Hook for hanging a lantern on a line up to 8 mm thick that is tied at both ends. It folds into the lantern's half-ring handle and must stay where it's put. Measure from the ring's centre, in the handle's plane; 180° is the middle of the half ring, furthest from the lantern.

The nest in the handle runs from 85 to 248°. Its back wall is at radius 24.5, the handle's rim at 29.5, and it is 5.8 mm high. From 85 to 140° it is open below for a finger. The hook turns on a coiled spring pin, 1.5 mm nominal, which needs a hole of 1.5 to 1.6 mm; its centre is at radius 26.6, 237°. Beyond 248° the handle is solid.

Open, the hook should stop firmly against the back wall after 35° of swing. It then bears 9 N, pulled straight away from the lantern. It is used outdoors, and we need 100,000 a year.

An arc that follows the nest folds away completely, and it becomes a hook when it swings out. Its centreline has a radius of 26.6 mm, from 96° to a heel at 246.5°. At 35° the mouth is 9.5 mm and the tip hangs 9.1 mm below the crown, so an 8 mm line goes in and stays in.

The heel is hollowed to radius 24.5, so that it lies on the back wall as the stop. The pull passes 26.6 mm beside the pin: 9 x 26.6 = 239 N mm. The section there, 3.8 x 5.4 mm less the hole, has about 11 mm³, which gives 22 MPa. The spring pin's pressure comes on top, hence PA6-GF30.

The hole is a plain 1.55 mm, in which the pin's friction holds the hook. It leaves only about 1 mm of wall, the hook's weak spot. Low bosses, 5.6 mm over both, centre it in the nest. A two-plate mould parts it along its middle, with 1.5° of draft each way.

The model, in FreeCAD:

```python
"""Hook."""

import FreeCAD as App
import Part
from FreeCAD import Vector
from math import acos, asin, atan2, cos, degrees, radians, sin, tan

PLAY = 0.2
HANDLE_H = 8.8
FORK_H = 5.8
WEB_R = 24.5  # back of the hook's nest
HOOK_R, HOOK_W, HOOK_H, HEEL_ANGLE = 26.6, 3.8, 5.4, 246.5
TIP_ANGLE = 96  # the open hook's tip hangs 9 below its crown, beside a mouth of 9.5
PIN_D, PIN_ANGLE = 1.55, 237  # the holes in fork and hook: the middle of the 1.5 H12 that an ISO 8751 coiled spring pin takes
HOOK_SWING = 35
HEEL_FILLET = 0.5
WEB_FILLET = 5  # clears the web on the way


def polar(r, angle):
    return Vector(r * cos(radians(angle)), r * sin(radians(angle)), 0)


PIN_AT = polar(HOOK_R, PIN_ANGLE)
WEB_AT = PIN_AT + polar(HOOK_R, PIN_ANGLE - 180 - HOOK_SWING)  # open, the heel lies on the handle's web

R_OUT, R_IN = HOOK_R + HOOK_W / 2, HOOK_R - HOOK_W / 2
TIP_AT = polar(HOOK_R, TIP_ANGLE)

# centre of the heel's fillet, between the outer arc and the heel's flat
HEEL_FILLET_ANGLE = HEEL_ANGLE - degrees(asin(HEEL_FILLET / (R_OUT - HEEL_FILLET)))
HEEL_FILLET_AT = polar(R_OUT - HEEL_FILLET, HEEL_FILLET_ANGLE)

# centre of the web's fillet, between the inner arc and the web's arc, seen from the hook's centre and from the web's
web_dist = WEB_AT.Length
r_hook, r_web = R_IN + WEB_FILLET, WEB_R + WEB_FILLET
WEB_FILLET_ANGLE = (
    degrees(atan2(WEB_AT.y, WEB_AT.x) - acos((r_hook**2 + web_dist**2 - r_web**2) / (2 * r_hook * web_dist))) % 360
)
WEB_FILLET_AT = polar(r_hook, WEB_FILLET_ANGLE)
WEB_ANGLE = degrees(atan2(WEB_FILLET_AT.y - WEB_AT.y, WEB_FILLET_AT.x - WEB_AT.x)) % 360


def outline(z):
    """The hook's outline at height z, drawn in by the draft of 1.5 degrees."""
    inset = abs(z) * tan(radians(1.5))
    r_out, r_in, r_web = R_OUT - inset, R_IN + inset, WEB_R + inset
    r_heel_fillet, r_web_fillet = HEEL_FILLET - inset, WEB_FILLET - inset

    # where the heel's flat meets the web's arc
    normal = polar(1, HEEL_ANGLE - 90)
    corner_angle = HEEL_ANGLE - 90 + degrees(acos((inset - WEB_AT.dot(normal)) / r_web))

    up = Vector(0, 0, z)
    tip_out = polar(r_out, TIP_ANGLE) + up
    heel_out = polar(r_out, HEEL_FILLET_ANGLE) + up
    heel_flat = HEEL_FILLET_AT + polar(r_heel_fillet, HEEL_ANGLE + 90) + up
    corner = WEB_AT + polar(r_web, corner_angle) + up
    web_end = WEB_AT + polar(r_web, WEB_ANGLE) + up
    inner_start = polar(r_in, WEB_FILLET_ANGLE) + up
    tip_in = polar(r_in, TIP_ANGLE) + up

    heel_mid = HEEL_FILLET_AT + polar(r_heel_fillet, (HEEL_FILLET_ANGLE + HEEL_ANGLE + 90) / 2) + up
    web_mid = WEB_AT + polar(r_web, (corner_angle + WEB_ANGLE) / 2) + up
    web_fillet_mid = WEB_FILLET_AT + polar(r_web_fillet, (WEB_ANGLE + WEB_FILLET_ANGLE) / 2 - 180) + up

    curves = [
        Part.Arc(tip_out, polar(r_out, (TIP_ANGLE + HEEL_FILLET_ANGLE) / 2) + up, heel_out),
        Part.Arc(heel_out, heel_mid, heel_flat),
        Part.LineSegment(heel_flat, corner),
        Part.Arc(corner, web_mid, web_end),
        Part.Arc(web_end, web_fillet_mid, inner_start),
        Part.Arc(inner_start, polar(r_in, (WEB_FILLET_ANGLE + TIP_ANGLE) / 2) + up, tip_in),
        Part.Arc(tip_in, TIP_AT + polar(HOOK_W / 2 - inset, TIP_ANGLE - 90) + up, tip_out),
    ]
    return Part.Wire([curve.toShape() for curve in curves])


hook = Part.makeLoft([outline(-HOOK_H / 2), outline(0), outline(HOOK_H / 2)], True, True)

# bore, and the bosses that centre it in the fork
bosses = Part.makeCylinder(HOOK_W / 2 - 0.3, FORK_H - PLAY, PIN_AT - Vector(0, 0, (FORK_H - PLAY) / 2))
bore = Part.makeCylinder(PIN_D / 2, HANDLE_H, PIN_AT - Vector(0, 0, HANDLE_H / 2))

result = hook.fuse(bosses).cut(bore)
Part.show(result)
```
